- This plate closes the foot of a bench-top pipette carousel, weighs it down and anchors its axle.
- Datum: centre of the top face.
- Axle: an 11.4 mm flat foot stands on the centre, pulled down by an M5 button-head screw from below at 4 N m. The joint must hold 3.4 N m of tilt without settling loose.
- Plastic shell: rests on the top face from 139 mm diameter outward, and on ribs further in. Its recess is 142.6 mm wide and 6.5 mm deep.
- Three 3.5 mm shell screws pass up on a 76 mm circle.
- Eight self-adhesive pads, 10 mm across and 4 mm high, sit below on a 131 mm circle. They put the tipping line 60.5 mm out.
- The rest of the stand weighs 360 g. Empty, it must not tip under 50 N down at 68 mm radius, or 2 N sideways at 203 mm above the bench.
- Damp wiping nearby; 10,000 a year.

The sideways nudge sets the weight: 2 × 203 / 60.5 = 6.7 N in all, so at least 320 g here. Steel gives that in a flat disc. At 142 mm across, a 3 mm plate would pass with only about 7% to spare; 4 mm weighs 0.5 kg and raises the tipping nudge to 2.5 N.

A plain disc with four round holes can be pierced and blanked from mild steel strip in one stroke. The three shell holes are 4 mm, no smaller than the thickness, which spares the punches. The centre hole is 5.5 mm for the M5 screw.

Powder coat keeps rust off, but under a clamped joint it would creep and let the screw go slack. Both faces are therefore masked around the centre hole, and the axle's foot and the screw's head bear on bare steel.

CAD program (build123d, mm):

```python
"""Ballast. The origin is the centre of the underside; the brief's datum, the top face, lies at Z = 4."""

from build123d import *

BOSS_CIRCLE = 76
BOSSES = 3
BALLAST_D, BALLAST_T, AXLE_SCREW_HOLE, SHELL_SCREW_HOLE = 142, 4, 5.5, 4

with BuildPart() as ballast:
    with BuildSketch():
        Circle(BALLAST_D / 2)
        Circle(AXLE_SCREW_HOLE / 2, mode=Mode.SUBTRACT)
        with PolarLocations(BOSS_CIRCLE / 2, BOSSES):
            Circle(SHELL_SCREW_HOLE / 2, mode=Mode.SUBTRACT)
    extrude(amount=BALLAST_T)

result = ballast.part
```
